A pawl must let the rear axle of a crawling toy robot roll forward and stop it from rolling back. It swings on a fixed cross axle, 4.7 mm over the tips, whose centre is 16 mm from that of the ratchet wheel, a 16-tooth gear of module 1 with a tip radius of 8.85 mm and a root radius of 6.8 mm; bushes 7.4 mm across stand on the pawl's axle and leave 8.2 mm between them. A small silicone band, 1 mm thick and 1.4 mm wide, round a bush of the wheel's axle in a plane 8 mm to one side of the pawl's middle pulls it onto the teeth, the tip must hold 8 N, and one is needed a year.

The pawl is a hub of 7.2 mm with a tapered finger that reaches 11 mm from its axis. Set about 27° off the line of centres, its tip drops between two teeth to about 7 mm from the wheel's centre, just above the root. The 8 N then push mostly along the finger, which suits a small nylon piece.

It is 7.8 mm wide, so the bushes guide it and it covers the whole tooth.

A peg, about 2 mm thick, stands 6.1 mm out of one side and reaches past the band's plane. It sits 6.1 mm from the axis, which leaves about 1.4 mm between peg and bush for the band.

I sinter it from PA12, peg and all. The hole is drilled to 4.85 mm, so that the pawl swings freely on the axle.

CAD program (build123d, mm):

```python
"""Pawl. Its tip lies on the ratchet wheel, and the band pulls on its peg."""

from functools import cache
from build123d import *

M = 8
THICK, WIDE = 7.8, 7.4  # the pawl's width, and the diameter of a bush
HOLE, RECESS, RECESS_DEEP = 4.9, 6.2, 0.95
SPRING_BACK = 0.05  # nylon closes by up to this behind a drill
BORE = HOLE - SPRING_BACK  # a drilled hole is drawn at this, its low limit; it is gauged +0.1 / 0
LEDGE = 5.5  # a recess narrows to a flat floor of this size, which leaves the wall that sintered powder needs
SEAT = THICK / 2 - RECESS_DEEP  # from the middle of a hole to the floor of its recess
PAWL_LONG = 11
PAWL_PEG = (6, -1.2)


def turned(*points):
    """A round body from its half section, (radius, z)."""
    with BuildPart() as body:
        with BuildSketch(Plane.XZ):
            with BuildLine():
                Polyline(*points, close=True)
            make_face()
        revolve(axis=Axis.Z)
    return body.part


def both_ways(*points):
    return [*points, *((r, -z) for r, z in reversed(points) if z)]


def mouth():
    """The half section of a recess, from the hole outward: a flat floor and a lead-in."""
    return [(BORE / 2, SEAT), (LEDGE / 2, SEAT), (RECESS / 2, M / 2 + 0.2)]


@cache
def pin_hole():
    """A round hole with both recesses."""
    return turned(*both_ways(*mouth(), (0, M / 2 + 0.2)))


with BuildPart() as part:
    with BuildSketch() as side:
        Circle(WIDE / 2 - 0.1)
        Polygon((0, -3.3), (PAWL_LONG - 1, -2), (PAWL_LONG, 1), (PAWL_LONG - 0.4, 1.3), (PAWL_LONG - 2.6, -0.1), (0, 0.8), align=None)
    extrude(side.sketch, amount=THICK / 2, both=True)
    add(Pos(*PAWL_PEG) * turned((0, 0), (1.1, 0), (1, M + 2), (0, M + 2)))
    add(pin_hole(), mode=Mode.SUBTRACT)

result = part.part
```
